A grab's tine has a deep, narrow spine standing on the back of a wide curved shell, and scrap catches in the corner between them; this part closes that corner on the left side and props the shell. From the shell's axis, the shell's outer face is at 350 mm and reaches 155 mm off the tine's middle plane, while the spine's side is 45 mm off that plane, with its back at about 460 mm half way round; near the pivot the spine's side moves out to 55 mm. Scrap slides and knocks along it outdoors, and 400 of this hand are needed each year.

A plate set square across the corner would leave a ledge, so this one slopes at 45° and scrap slides off. It has to follow a curved shell and yet be made from flat sheet. The answer is a piece of a plain cylinder whose axis leans: it bends one way only, to an inside radius of 345 mm.

Cut by that cylinder, the gap has the shape of a lens: about 650 mm along the curve, 119 mm wide in the middle and 21 to 26 mm at the ends. The outline is laser cut in 8 mm wear steel, then rolled.

Half way round, its lower edge lands 130 mm off the middle plane, which props the shell near its rim and leaves 25 mm for the weld. At the ends it lands 61 to 74 mm off, so more of the shell overhangs there. A gap of 0.6 mm along the spine takes up the tolerance of a rough surface.

The model, in FreeCAD:

```python
"""Left side plate, drawn about its own leaning axis: Z runs along that axis from spine to shell, X out through the plate's middle.

side_plane() gives the place of this frame on the tine, whose origin is its pivot, with Z = 0 on its middle plane; SHELL_CENTRE is the shell's axis there.
"""

import FreeCAD as App
import Part
from FreeCAD import Vector
from math import cos, dist, radians, sin


def polar(radius, angle, centre=(0, 0)):
    return (centre[0] + radius * cos(radians(angle)), centre[1] + radius * sin(radians(angle)))


SHELL_CENTRE = (462, -247)
SHELL_R = 350
BACK_CENTRE = (441, -219)
BACK_R = 446
FORK_W = 110
SPINE_W = 90
FLARE_ANGLE = 47
FLARE = ((-80, 56), (180, 68), (232, FORK_W / 2), (345, FORK_W / 2), (430, SPINE_W / 2), (470, SPINE_W / 2))  # way along that angle, half width
SIDE_T, SIDE_R, SIDE_SLOPE, SIDE_MIDDLE, SIDE_CREST = 8, 345, 45, 62, 446
SIDE_FROM, SIDE_TO, WELD_GAP = -57, 51, 0.6


def section(points):
    """Half section of a turned shape, from diameters and heights."""
    return Part.makePolygon([Vector(d / 2, 0, z) for d, z in [*points, points[0]]])


def band(inside, outside, z0, z1):
    return section([(inside, z0), (outside, z0), (outside, z1), (inside, z1)])


def spine_half_width(x, y):
    way = x * cos(radians(FLARE_ANGLE)) + y * sin(radians(FLARE_ANGLE))
    for (d0, w0), (d1, w1) in zip(FLARE, FLARE[1:]):
        if d0 <= way <= d1 and x < BACK_CENTRE[0] + BACK_R / 2:
            return w0 + (w1 - w0) * (way - d0) / (d1 - d0)
    return SPINE_W / 2


def side_plane(side):
    """A side plate is part of a cylinder whose axis leans: its frame on the tine, Z along that axis."""
    out, across = Vector(*polar(1, SIDE_MIDDLE), 0), Vector(0, 0, side)
    s, c = sin(radians(SIDE_SLOPE)), cos(radians(SIDE_SLOPE))
    normal = out * c + across * s
    crest = Vector(*polar(SIDE_CREST, SIDE_MIDDLE, SHELL_CENTRE), side * SPINE_W / 2)
    axis = (across * c - out * s) * side
    return App.Placement(crest - normal * (SIDE_R + SIDE_T), App.Rotation(normal, axis.cross(normal), axis, "ZXY"))


def side_edges():
    """For each angle round that axis, where along it the plate's underside meets the spine and the shell."""
    frame = side_plane(1)

    def meets(angle, beyond):
        low, high = -400, 400
        while high - low > 0.001:
            z = (low + high) / 2
            low, high = (low, z) if beyond(frame.multVec(Vector(*polar(SIDE_R, angle), z))) else (z, high)
        return low

    return [(a, meets(a, lambda p: p.z > spine_half_width(p.x, p.y) + WELD_GAP), meets(a, lambda p: p.z > 0 and dist((p.x, p.y), SHELL_CENTRE) < SHELL_R + 0.02))
            for a in range(SIDE_FROM, SIDE_TO + 1, 3)]


sections = [band(2 * SIDE_R, 2 * (SIDE_R + SIDE_T), z0, z1).rotated(Vector(0, 0, 0), Vector(0, 0, 1), a) for a, z0, z1 in side_edges()]
plate = Part.makeLoft(sections, True, False, False, 8)

result = plate
Part.show(result)
```
